Water has to leave a robot's mop tank only while a small pump puts the tank under air pressure. The seat is a flat face on the tank's underside, in a round recess 16 mm across and 1 mm deep. The tank floor there is 1 mm thick, with a 3 mm hole in the middle and two curved ports between 2.8 and 4.2 mm radius. A soft wet cloth, 4 mm thick, lies against the tank's underside. A full tank stands 14 mm above it, which gives 0.0014 bar; the valve should open near 0.012 bar and pass about 1 ml a minute. It must go in by hand and hold without glue, in water with some detergent. The order is for 200,000 a year.

An umbrella valve does this in one piece: a soft disc covers the ports from below and bends away under pressure. Silicone stays elastic in water and seals with little force.

The disc is 14.4 mm across, well beyond the ports, and thins from 0.9 mm near the stem to 0.7 mm at the rim. As moulded, its rim stands 0.3 mm above the seat plane. Fitting it bends the rim down, and that preload keeps it shut against the 0.0014 bar of a full tank. The opening pressure is an estimate and has to be tested.

The 3.2 mm stem fills the 3 mm hole. A 4.4 mm bulb above it holds the valve in. A tail 2.5 mm thick runs up 8 mm from the bulb's cone, and pulls it through by hand before the tank's top goes on. Without the tail, the cone jams in the hole with its tip still 0.6 mm below the top of the 1 mm floor, and there is nothing to grip; with it, 7.4 mm stands above the floor at that point. The tail ends 11 mm above the seat, inside the tank, and can stay on. The crown ends 1.3 mm below the seat, so it stands 0.3 mm out of the recess and dents the soft cloth slightly. The mould's gate is on the crown, which keeps the sealing lip clean.

The part in CadQuery (millimetres):

```python
"""Drip valve."""

import cadquery as cq

DRIP_D = 14.4
DRIP_HOLE = 3
DRIP_FLOOR = 1
DRIP_PRELOAD = 0.3
DRIP_TAIL_D, DRIP_TAIL_L = 2.5, 8  # for pulling the bulb through the hole


def turned(profile):
    """Revolves a profile of (r, z) points about Z."""
    return cq.Workplane("XZ").polyline(profile).close().revolve(360, (0, 0, 0), (0, 1, 0))


DRIP_CROWN = -1.3
DRIP_RIM = DRIP_PRELOAD - 0.7


def make_drip_valve():
    """An umbrella valve, about the middle of its seat, and drawn as moulded: its rim is bent down when it is fitted.
    It holds about 0.012 bar, so each short pulse of the pump drives out its own volume of water, about 1 ml a minute through this valve."""
    floor, stem, rim = DRIP_FLOOR, DRIP_HOLE / 2 + 0.1, DRIP_D / 2
    return turned([(0, DRIP_CROWN), (2.3, DRIP_CROWN), (rim, DRIP_RIM), (rim, DRIP_PRELOAD), (rim - 0.4, DRIP_PRELOAD), (2.3, -0.4), (2.3, 0),
                   (stem, 0), (stem, floor), (2.2, floor), (2.2, floor + 0.5), (DRIP_TAIL_D / 2, floor + 2),
                   (DRIP_TAIL_D / 2, floor + 2 + DRIP_TAIL_L), (0, floor + 2 + DRIP_TAIL_L)])


result = make_drip_valve()
```
